The rear wall of a robot's electronics bay holds its controls and must keep out rain. It comes off for service. Build 100 a year.

Datum: middle of the end frame, its rear face and top. x is to the left, y rearward, z up.

At z -53.5 it carries an emergency stop (22 mm neck) at x 0, a key switch (22 mm) at 80, sockets (16 mm) at -70 and -115, and an aerial (6.35 mm) at -155. Expect a 200 N blow on the stop.

M5 threads in the frame: on top at x 0 and ±100, y -12.5; in the rear at x ±120, z -144. Foam between wall and frame is squeezed from 3 to 2 mm. Side panels stand at x ±234.5, with foam squeezed to 2 mm. The deck's gasket needs support from y -38 to -24, at z 1.5.

Lower frame tubes reach x ±205. The bumper begins at z -264.

The wall has to be flat where it seals and stiff where a hand strikes it. I fold it from 1.5 mm 5052-H32 aluminium, laser-cut with all its holes.

Its main face is 465 mm wide, which leaves the side foam 2 mm at each edge. At the top it folds forward 41.5 mm over the frame. That lip takes three M5 screws in 6 mm holes, and its front 14 mm carries the deck's gasket. Two more 6 mm holes take the rear screws.

The stop and key switch have 22.3 mm holes, the sockets 16.2 mm and the aerial 6.5 mm. The stop lies midway between the sides and 53.5 mm below the folded lip, which stiffens the sheet above it.

Below the bay the wall narrows to 416 mm. Wings fold forward beside the frame tubes and stiffen its lower part. It ends at z -236.5, clear of the bumper.

CAD program (OpenSCAD, mm):

```openscad
// Tail, in the vehicle's coordinates: the brief's datum lies at x 0, y 1108, z 531.5, and the axes point the same ways.

$fn = 96;

TUBE = 25;
SKIN_T = 1.5;
FRAME_TOP = 531.5;
TRAY_Z = 400;
MID_Z = TRAY_Z - TUBE / 2;
TOP_X = 220;
TAIL_POST_Y = 1095.5;
FRAME_REAR = TAIL_POST_Y + TUBE / 2;
CROSS_SCREW_X = [-100, 0, 100];
TAIL_SCREW_X = [-120, 120];
GLAND_HOLE = 16.2;
GASKET_GAP = 2;
SIDE_X = TOP_X + TUBE / 2 + GASKET_GAP + SKIN_T;
SKIN_TOP = FRAME_TOP + SKIN_T;
TAIL_WING_Y = 960;
TAIL_FOOT_Z = 295;
PANEL_Z = 478;
STOP_X = 0;
ISOLATOR_X = 80;
CHARGE_X = -70;
DATA_X = -115;
AERIAL_X = -155;
DECK_NOTCH_Y = 1084;
TAIL_LIP_Y = DECK_NOTCH_Y - 14;
BAY_HALF = SIDE_X - SKIN_T - GASKET_GAP;
TAIL_Y = FRAME_REAR + GASKET_GAP + SKIN_T;

lip = TOP_X - TUBE / 2 - 0.5;
wing = 208;
ledge = TRAY_Z - 4;

bend_radius = SKIN_T;             // inside the bend
setback = bend_radius + SKIN_T;   // from the sharp corner to the flat sheet
lap = 1;                          // of a bend into the flats beside it
eps = 0.1;

// A symmetric outline from its corners at x > 0.
function both_sides(half) =
    [each half, for (i = [len(half) - 1 : -1 : 0]) [-half[i][0], half[i][1]]];

function arc(r, from, step, to) = [for (a = [from : step : to]) r * [cos(a), sin(a)]];

// A square bend about the z axis, from +x round to +y.
module bend(length) {
    linear_extrude(length)
        polygon([
            [setback, -lap],
            each arc(setback, 0, 3.75, 90),
            [-lap, setback],
            [-lap, bend_radius],
            each arc(bend_radius, 90, -3.75, 0),
            [bend_radius, -lap]
        ]);
}

module rear_wall() {
    translate([0, TAIL_Y, 0])
        rotate([90, 0, 0])
            linear_extrude(SKIN_T)
                polygon(both_sides([
                    [wing - setback, TAIL_FOOT_Z],
                    [wing - setback, ledge - 14],
                    [wing - 6, ledge - 14],
                    [wing - 6, ledge],
                    [BAY_HALF, ledge],
                    [BAY_HALF, FRAME_TOP - 3],
                    [lip, FRAME_TOP - 3],
                    [lip, SKIN_TOP - setback]
                ]));
}

module top_lip() {
    translate([-lip, TAIL_LIP_Y, SKIN_TOP - SKIN_T])
        cube([2 * lip, TAIL_Y - setback - TAIL_LIP_Y, SKIN_T]);
    translate([-lip, TAIL_Y - setback, SKIN_TOP - setback])
        rotate([90, 0, 90])
            bend(2 * lip);
}

module side_wing() {
    translate([wing - SKIN_T, 0, 0])
        rotate([90, 0, 90])
            linear_extrude(SKIN_T)
                polygon([
                    [TAIL_Y - setback, TAIL_FOOT_Z],
                    [TAIL_Y - setback, ledge - 14],
                    [TAIL_Y - 32, ledge - 14],
                    [TAIL_Y - 32, ledge],
                    [TAIL_WING_Y, ledge],
                    [TAIL_WING_Y + 15, TAIL_FOOT_Z]
                ]);
    translate([wing - setback, TAIL_Y - setback, TAIL_FOOT_Z])
        bend(ledge - 14 - TAIL_FOOT_Z);
}

// A hole through the rear wall.
module drill(x, z, diameter) {
    translate([x, TAIL_Y + 12, z])
        rotate([90, 0, 0])
            cylinder(d = diameter, h = 24);
}

difference() {
    union() {
        rear_wall();
        top_lip();
        side_wing();
        mirror([1, 0, 0]) side_wing();
    }

    for (u = CROSS_SCREW_X)
        translate([u, TAIL_POST_Y, SKIN_TOP - SKIN_T - eps])
            cylinder(d = 6, h = SKIN_T + 2 * eps);

    for (u = TAIL_SCREW_X)
        drill(u, MID_Z, 6);

    for (hole = [[STOP_X, 22.3], [ISOLATOR_X, 22.3], [CHARGE_X, GLAND_HOLE], [DATA_X, GLAND_HOLE], [AERIAL_X, 6.5]])
        drill(hole[0], PANEL_Z, hole[1]);
}
```
